A long rod runs from a hand knob down to the lowering valve of a hydraulic cylinder. Partway up it needs a guide, fixed to the cylinder, that also carries the pin which limits the knob's turn. Datum: the rod's axis, in a plane square to it; x points forward and y toward the cylinder.

- Rod: 11.1 mm in diameter, leaning 12 degrees backward. It turns a quarter turn and must never bind.
- Pin: 6 mm in diameter and 30 mm long, parallel to the rod, 18 mm from its axis and 30 degrees from x toward y. It projects on both sides, as a stop below and a spring's rest above.
- Cylinder: an upright steel tube, 60.3 mm in diameter, its axis at x = 50 and y = 46 mm.
- Load: a hard twist of the knob, taken as 5 N·m, on the pin.
- Painted with the cylinder; 2,000 a year.

One flat plate can hold both rod and pin, so I laser-cut it from 4.76 mm S235 and weld its long edge to the tube. The pin sees 5 N·m / 18 mm = 280 N, which is light work for this thickness.

The rod's hole is 12 mm, 0.9 mm wider than the rod. Welding may pull the plate slightly out of place, and the play keeps the rod free. The pin's hole is drilled to 6 mm after cutting, because the pin is pressed in and needs a rounder hole than the laser leaves. Paint is masked there.

The edge toward the cylinder is straight, at y = 15.8 mm, where it just touches the tube. It runs on to x = 62 mm, past the point of contact at 50 mm, so there's room to weld on both sides of it. Away from the tube the outline tapers, with corners rounded to 10 mm near the rod.

CAD program (FreeCAD, mm):

```python
"""Stay."""

from math import cos, radians, sin

import FreeCAD as App
import Part
from FreeCAD import Vector

T5 = 4.76
TANK_D = 60.325
VALVE_Y = -46
ROD_HOLE = 11.2
STAY_L = 62
STOP_PIN_R = 18
STOP_PIN_ANGLE = 30
STOP_PIN = 6

STOP_PIN_AT = (STOP_PIN_R * cos(radians(STOP_PIN_ANGLE)), STOP_PIN_R * sin(radians(STOP_PIN_ANGLE)))

edge = -VALVE_Y - TANK_D / 2


def corner_edges(shape, corners):
    """The upright edges of the plate at the given corners."""
    middles = [Vector(x, y, T5 / 2) for x, y in corners]
    return [e for e in shape.Edges if any(e.CenterOfMass.distanceToPoint(m) < 1e-3 for m in middles)]


corners = [(-12, -12), (24, -12), (STAY_L, edge - 10), (STAY_L, edge), (-12, edge)]
outline = Part.makePolygon([Vector(x, y, 0) for x, y in corners + corners[:1]])
plate = Part.Face(outline).extrude(Vector(0, 0, T5))
plate = plate.makeFillet(10, corner_edges(plate, [corners[0], corners[1], corners[4]]))
plate = plate.makeFillet(3, corner_edges(plate, [corners[2]]))

rod_hole = Part.makeCylinder((ROD_HOLE + 0.8) / 2, T5 + 2, Vector(0, 0, -1))
pin_hole = Part.makeCylinder(STOP_PIN / 2, T5 + 2, Vector(*STOP_PIN_AT, -1))

result = plate.cut(rod_hole).cut(pin_hole)
Part.show(result)
```
